When our tracked robot tips over the top of a stair, its hull slides across the edge. We want a replaceable skid under each side of the hull to take that.

The skid lies on the flat underside of the belly sheet. Take the middle of its screw line as datum. Nine M3 threads lie along the line at a pitch of 58 mm, behind 2 mm of sheet. The flat runs from 256 mm ahead of the datum to 250 mm behind it, where the sheet bends up. The rubber track runs 6 mm outboard of the screw line. The sheet ends 3 mm outboard of that line. Just beyond its edge, about 215 mm behind the datum, the rear axle's holder reaches down to 0.02 mm above the level of the sheet's underside; it slides fore and aft to tension the track.

Other screw heads in the sheet stand 1.65 mm proud and must not touch the stair. The robot has to keep 30 mm of ground clearance, and the sheet is 41.5 mm up. At worst one skid takes 970 N on a stone or concrete edge, wet and gritty. 40 a year.

Acetal slides well on concrete, takes up little water and is cheap to replace. I mill the strip from sheet.

It is 4 mm thick: 2.35 mm more than the screw heads it has to keep off the stair, while the robot still clears 37.5 mm. The width is 10 mm, which leaves 1 mm to the track. But the strip overhangs the sheet by 2 mm, and with a plain edge it would clear the axle holder above it by only 0.02 mm, so the two could rub. So a step 2.2 mm wide and 0.5 mm deep runs along the outboard edge of the face that lies on the sheet, and leaves 0.52 mm to the holder. It is 0.2 mm wider than the overhang, in case the strip sits a little outboard. Turned end for end, the same strip fits the other side. If the stair's edge bears over 5 mm of length, 970 N makes 970 / (10 × 5) = 19 MPa, well within what acetal bears.

The strip is 496 mm long and so ends just before the sheet's bend. Over the last 10 mm at each end it slopes from 4 mm to 1 mm, so that an edge rides up on it and doesn't catch.

The nine countersinks take the M3 heads 1 mm below the sliding face. Flush heads would have 2.3 mm of plastic underneath, but they would scrape from the first wear, and stone would grind their sockets away until no key holds and the strip can't be changed. So each countersink starts at the bottom of a straight bore 6.8 mm wide and 1 mm deep, which leaves 1.3 mm of plastic underneath. Without the bore, a cone cut 1 mm deeper would open to 8.7 mm and leave too little plastic beside it. Where the stair's edge crosses a sunk head, it bears on about 19 mm² of plastic: 970 / 19 = 51 MPa, still below acetal's yield of about 65 MPa. The user changes the strip before it is worn down to 3 mm, where the heads would start to scrape.

The model, in build123d:

```python
"""Runner."""

from functools import cache
from build123d import *

CLEAR = {3: 3.4, 4: 4.5, 5: 5.5, 6: 6.6}
COUNTERSINK = {3: 6.72, 4: 8.96, 5: 11.2}  # ISO 10642
RUNNER_PITCH = 58
RUNNER_SCREWS = 9
RUNNER_W = 10
RUNNER = 4
HEAD_BORE, HEAD_SUNK = 6.8, 1  # keeps the screw heads off the stair until the strip is worn
STEP_W, STEP = 2.2, 0.5  # clears the axle holder


def each(frames, places):
    return [outer * inner for outer in frames for inner in places]


def stack(frames, heights):
    return each(frames, [Pos(0, 0, z) for z in heights])


def row(count, pitch):
    return [(k - (count - 1) / 2) * pitch for k in range(count)]


RUNNER_HOLES = [Pos(0, y, 0) for y in row(RUNNER_SCREWS, RUNNER_PITCH)]
CUT = Mode.SUBTRACT


def outline(points):
    """A sketch through (u, v), or (u, v, corner radius)."""
    turn = sum(a[0] * b[1] - a[1] * b[0] for a, b in zip(points, [*points[1:], points[0]]))
    with BuildSketch() as sketch:
        Polygon(*[p[:2] for p in points[:: 1 if turn > 0 else -1]], align=None)
        for p in points:
            if len(p) > 2:
                fillet(sketch.vertices().sort_by_distance((*p[:2], 0))[0], p[2])
    return sketch.sketch


def prism(sketch, start, end, mode=Mode.ADD, plane=Plane.XY, at=None):
    """Extrudes a sketch, or several, from start to end along the plane's normal; at: a pattern of places."""
    faces = [face for one in (sketch if isinstance(sketch, list) else [sketch]) for face in one.faces()]
    solids = [Solid.extrude(plane.offset(start).location * face, plane.z_dir * (end - start)) for face in faces]
    with Locations(*(at or [Pos()])):
        add(solids, mode=mode)


def turned(profile, mode=Mode.ADD, at=None):
    """Revolves (diameter, z), or (diameter, z, chamfer), about Z; at: a pattern of places."""
    points = [Vector(p[0] / 2, 0, p[1]) for p in profile]
    corners = []
    for k, (p, here) in enumerate(zip(profile, points)):
        beside = (points[k - 1], points[(k + 1) % len(points)])
        corners += [here + (other - here).normalized() * p[2] for other in beside] if len(p) > 2 else [here]
    solid = Solid.revolve(Face(Wire.make_polygon(corners)), 360, Axis.Z)
    with Locations(*(at or [Pos()])):
        add(solid, mode=mode)


def countersunk(at, d, depth):
    turned([(0, 0), (COUNTERSINK[d], 0), (CLEAR[d], (CLEAR[d] - COUNTERSINK[d]) / 2), (CLEAR[d], -depth), (0, -depth)], CUT, at)


@cache
def make_runner():
    """Under each side of the hull: slides over a stair's edge, and keeps it off the belly sheet and its screws.

    Drawn upside down: the origin is the middle of the screw line on the sheet's underside, and Z points to the ground.
    The stepped edge, on the side of +X, goes outboard.
    """
    end = RUNNER_HOLES[-1].position.Y + 16
    with BuildPart() as runner:
        prism(outline([(-end, 0), (end, 0), (end, 1), (end - 10, RUNNER), (10 - end, RUNNER), (-end, 1)]), -RUNNER_W / 2, RUNNER_W / 2, plane=Plane.YZ)
        edge, seat = RUNNER_W / 2, RUNNER - HEAD_SUNK
        prism(outline([(edge - STEP_W, -end), (edge, -end), (edge, end), (edge - STEP_W, end)]), 0, STEP, CUT)
        turned([(0, RUNNER), (HEAD_BORE, RUNNER), (HEAD_BORE, seat), (0, seat)], CUT, RUNNER_HOLES)
        countersunk(stack(RUNNER_HOLES, [seat]), 3, seat)
    return runner.part


result = make_runner()
```
